This is the fixed housing of a carer's wheelchair joystick. Sizes are in mm from the pivot, z up, y away from the user.

- Panel underside at z 10; four 2.9 screws pass up on a 35 square. A rib 1.4 wide comes down at x 10 and reaches y −18.5.
- Pivot bearing: two plates 24 square, 1.8 thick, meeting at z 0; 2.9 screws from below at (±9, ±9); bearing top z 6.5.
- Shaft: 7 across, must stop at 20° every way.
- Centring disc: 21 across, 1 mm rim radius, pressed on z 10 by 5 N; it stands on a ring between radii 8.5 and 9.5 and tips outward.
- Sensor board: 38 round, top at z −13.5; 3.65 holes and 2.2 screws at (±16, 0).
- A circuit board begins at y 23.5.

Misuse puts 420 N on the stop and 330 N on the bearing. −25 to 50 °C; 5,000 a year.

The 420 N stop load decides the material: glass-filled nylon, PA6-GF30, injection moulded and parted at the top face. The stop is a 20° cone through the 3.5 mm flange, so the shaft lies along it in every direction. Its upper edge is rounded by 0.5 mm, and the disc's ring stands outside it, so a dent there leaves neutral alone.

Beyond 9.5 mm radius the disc's track falls away on an 18 mm arc. The disc then climbs less as it tips, and full tilt stays light.

Below the flange, a round skirt 38 mm across carries the sensor board at its foot; two 3.6 mm collars centre it. Four ribs inside the skirt hold the edges of the bearing plates without play and take the side load, which would otherwise shift the plates in their screw holes. Four bosses take the plates' screws.

The flange is 42 mm square, clear of the circuit board, and notched for the panel's rib, so it fits one way round only.

The part in FreeCAD (millimetres):

```python
"""Joystick body."""

import FreeCAD as App
import Part
from FreeCAD import Vector
from math import cos, radians, sqrt, tan

HEIGHT = 42
WALL = 2.5
CEILING = HEIGHT - WALL
PILOT = 2.4
CLEAR = 3.2
PIN_DRAFT = 0.6
SMALL_PILOT = 1.8
SMALL_CLEAR = 2.6
SMALL_BOSS = 5
PIVOT_Z = 29.5
TILT = 20
DECK = CEILING - PIVOT_Z  # the face that the centring disc tips on
MOUNT = 35
MOUNTS = [(i * MOUNT / 2, j * MOUNT / 2) for i in (-1, 1) for j in (-1, 1)]
FLANGE, FLANGE_T, SKIRT_R, SKIRT_WALL, SKIRT_FOOT = 42, 3.5, 19, 1.7, -13.5
KEY_X, KEY_W, KEY_L = 10, 1.4, 5  # a rib in the case and a notch in the flange: the stick fits one way only
GATE_ROUND, TRACK_CROWN, TRACK_R = 0.5, 18, 14.5
HALF = 24
HALF_T = 1.8
HALF_BOSS = 6
REGISTER_W = 3
HALF_SCREWS = [(x, y) for x in (-9, 9) for y in (-9, 9)]
PLAY = 0.2
SHAFT_D = 7
DISC_D = 21
DISC_RIM = 1
SENSOR_SCREWS = [(-16, 0), (16, 0)]
COLLAR_D = 3.6
COLLAR_H = 1.2

ORIGIN, UP = Vector(0, 0, 0), Vector(0, 0, 1)


def pegs(places, d, start, end, taper):
    """Round bosses or holes from one height to another: d across at the first, narrowing by the taper."""
    length = abs(end - start)
    far = d / 2 - length * tan(radians(taper))
    along = Vector(0, 0, 1 if end > start else -1)
    return [Part.makeCone(d / 2, far, length, Vector(x, y, start), along) for x, y in places]


def drafted(length, width, origin, height, taper):
    """A rectangular block with sharp corners, narrowing by the taper from its origin."""
    loss = 2 * abs(height) * tan(radians(taper))
    corners = [(-0.5, -0.5), (0.5, -0.5), (0.5, 0.5), (-0.5, 0.5), (-0.5, -0.5)]
    sections = [
        Part.makePolygon([origin + Vector(i * l, j * w, z) for i, j in corners])
        for l, w, z in ((length, width, 0), (length - loss, width - loss, height))
    ]
    return Part.makeLoft(sections, True, True)


def rounded(size, radius, z):
    """The outline of a square with round corners."""
    half, flat = size / 2, size / 2 - radius
    side = Part.LineSegment(Vector(half, -flat, z), Vector(half, flat, z)).toShape()
    arc = Part.makeCircle(radius, Vector(flat, flat, z), UP, 0, 90)
    return Part.Wire([edge.rotated(ORIGIN, UP, turn) for turn in (0, 90, 180, 270) for edge in (side, arc)])


under, land = DECK - FLANGE_T, DISC_D / 2 - DISC_RIM


def drop(x):
    """How far the disc's track has fallen at this radius."""
    return TRACK_CROWN - sqrt(TRACK_CROWN**2 - (x - land) ** 2)


# the flange, with its notch
draft = FLANGE_T * tan(radians(1))
corner = (FLANGE - MOUNT) / 2
body = Part.makeLoft(
    [rounded(FLANGE, corner, DECK), rounded(FLANGE - 2 * draft, corner - draft, under)], True, True
)
body = body.cut(
    drafted(KEY_W + 3 * PLAY, KEY_L + 3 * PLAY, Vector(KEY_X, -FLANGE / 2, DECK), -FLANGE_T, -1)
)

# the cone that the tilted shaft sweeps above the pivot
body = body.cut(pegs([(0, 0)], SHAFT_D / cos(radians(TILT)), 0, DECK, -TILT))
gate = [e for e in body.Edges if e.CenterOfMass.distanceToPoint(Vector(0, 0, DECK)) < 0.1]
body = body.makeFillet(GATE_ROUND, gate)

# the disc's track falls away outward, which keeps the stick light at full tilt
middle = (land + TRACK_R) / 2
track_start = Vector(land, 0, DECK)
track_end = Vector(TRACK_R, 0, DECK - drop(TRACK_R))
crown = Part.Arc(track_start, Vector(middle, 0, DECK - drop(middle)), track_end).toShape()
lines = Part.makePolygon([track_end, Vector(TRACK_R + 1, 0, DECK), track_start])
track = Part.Face(Part.Wire([crown] + lines.Edges)).revolve(ORIGIN, UP, 360)
body = body.cut(track)
body = body.fuse(pegs([(0, 0)], 2 * SKIRT_R, SKIRT_FOOT, under, -0.75))


def boss_outline(radius, z):
    """A sensor boss: round towards the middle, and running out through the skirt."""
    x = SENSOR_SCREWS[1][0]
    nose = Part.Arc(Vector(x, radius, z), Vector(x - radius, 0, z), Vector(x, -radius, z)).toShape()
    tail = Part.makePolygon(
        [Vector(x, -radius, z), Vector(1.5 * x, -radius, z), Vector(1.5 * x, radius, z), Vector(x, radius, z)]
    )
    return Part.Wire([nose] + tail.Edges)


# the room in the skirt, less two bosses for the sensor board
room_h = under - SKIRT_FOOT
room_draft = room_h * tan(radians(PIN_DRAFT))
room_r = SKIRT_R - SKIRT_WALL
boss = Part.makeLoft(
    [boss_outline(SMALL_BOSS / 2, SKIRT_FOOT), boss_outline(SMALL_BOSS / 2 + room_draft, under)], True, True
)
room = Part.makeCone(room_r, room_r - room_draft, room_h, Vector(0, 0, SKIRT_FOOT))
room = room.cut([boss, boss.rotated(ORIGIN, UP, 180)])
body = body.cut(room)

# four ribs hold the edges of both socket halves, without play, and take the side load
rib_end = SKIRT_R - SKIRT_WALL / 2
rib_l = rib_end - HALF / 2
rib_at = Vector((rib_end + HALF / 2) / 2, 0, -HALF_T)
rib = drafted(rib_l, REGISTER_W, rib_at, under + HALF_T, -PIN_DRAFT)
rib = rib.fuse(drafted(rib_l, REGISTER_W, rib_at, -1, 20))  # lead-in
for turn in (0, 90, 180, 270):
    body = body.fuse(rib.rotated(ORIGIN, UP, turn))

body = body.fuse(pegs(SENSOR_SCREWS, COLLAR_D, SKIRT_FOOT, SKIRT_FOOT - COLLAR_H, PIN_DRAFT))  # these centre the sensor board
body = body.cut(pegs(SENSOR_SCREWS, SMALL_PILOT, SKIRT_FOOT - COLLAR_H, SKIRT_FOOT + 9, PIN_DRAFT))
body = body.cut(pegs(SENSOR_SCREWS, SMALL_CLEAR, SKIRT_FOOT + 10.5, DECK, -PIN_DRAFT))
body = body.fuse(pegs(HALF_SCREWS, HALF_BOSS, HALF_T, under, -1))

# the edges where the bosses meet the flange
roots = [
    e
    for e in body.Edges
    if isinstance(e.Curve, Part.Circle)
    and abs(e.Curve.Center.z - under) < 0.01
    and 0 <= e.Curve.Radius - HALF_BOSS / 2 < 0.1
]
body = body.makeFillet(0.6, roots)
body = body.cut(pegs(HALF_SCREWS, PILOT, HALF_T, DECK - 1.5, PIN_DRAFT))
body = body.cut([Part.makeCylinder(CLEAR / 2, FLANGE_T, Vector(x, y, under)) for x, y in MOUNTS])

result = body
Part.show(result)
```
